- Datum: the rod's lower end at rest, z = 0, on a vertical axis. It carries a bell button's push down to the clapper, 5 mm per tap, about 100 taps a day for ten years.
- Below: a rounded brass nose, whose contact wanders up to 0.5 mm off the axis. The clapper's weight lifts the rod back, so 5 g at most.
- Guides: a 4.2 mm bore from z = 4.5 to 22.5, and a 3.2 mm bore up to z = 33.
- Upper stop: the 3.2 mm bore starts in a 140° conical floor, 7.25 mm wide at z = 26.1.
- Button: pressed on from above, with a socket 2.95 mm wide whose flat floor is at z = 42.5. The button must go on after the rod has passed the guides.
- Load: a 150 N slap at z = 42, up to 15° off plumb and 10.5 mm off the axis.
- 3,000 a year.

The off-centre slap decides the material. The stem has to pass a 3.2 mm bore, so it is 3 mm thick, and the tilted slap gives (145 × 10.5 + 39 × 9) N·mm over 2.65 mm³, or 707 MPa. Brass or soft steel would bend. Steel C45, hardened and tempered to about 45 HRC, bears it, and the hard foot also resists wear.

It is cut from 4 mm bright bar, so the shank needs no turning; only the stem is turned down. Both diameters run with 0.2 mm clearance, since little force brings the rod back.

The step between them is a 140° cone that matches the floor it stops against. The shank is 26.7 mm long up to that step.

The foot is flat, 3.4 mm across inside its chamfer, and covers the nose's wander. The other end seats on the socket's floor, 42.5 mm up. Its tip is lightly knurled for grip, still small enough for the bore. Blackening finishes it. It weighs about 3.5 g.

The part in FreeCAD (millimetres):

```python
"""Rod. Origin at its foot."""

from math import radians, sin, tan
import FreeCAD as App
import Part
from FreeCAD import Vector

CROWN_Z = 100.5
SPIGOT_D = 8
SPIGOT_PITCH = 0.75
NUT_H = 15.5
NUT_DRILL_L = 8.6
NUT_DRILL = SPIGOT_D - SPIGOT_PITCH
SOCKET_L = 4.5
STROKE, ROD_D = 5, 3
SHANK_D = 4
ROD_EDGE = 0.3
PIVOT_Z = 79
ARM_L = 8
NOSE_R = 2.5
ARM_RISE = 11
HUB_Z = CROWN_Z + NUT_H + STROKE
ROD_Z = PIVOT_Z + ARM_L * sin(radians(ARM_RISE)) + NOSE_R
ROD_L = HUB_Z + SOCKET_L - ROD_Z
POINT_SLOPE = tan(radians(20))  # of a 140 degree drill
STEP_Z = CROWN_Z + NUT_DRILL_L + POINT_SLOPE * (NUT_DRILL - SHANK_D) / 2 - ROD_Z

profile = Part.makePolygon([
    Vector(0, 0, 0),
    Vector(SHANK_D / 2 - ROD_EDGE, 0, 0),
    Vector(SHANK_D / 2, 0, ROD_EDGE),
    Vector(SHANK_D / 2, 0, STEP_Z),
    Vector(ROD_D / 2, 0, STEP_Z + POINT_SLOPE * (SHANK_D - ROD_D) / 2),
    Vector(ROD_D / 2, 0, ROD_L - ROD_EDGE),
    Vector(ROD_D / 2 - ROD_EDGE, 0, ROD_L),
    Vector(0, 0, ROD_L),
    Vector(0, 0, 0),
])
rod = Part.Face(profile).revolve(Vector(0, 0, 0), Vector(0, 0, 1), 360)

result = rod
Part.show(result)
```
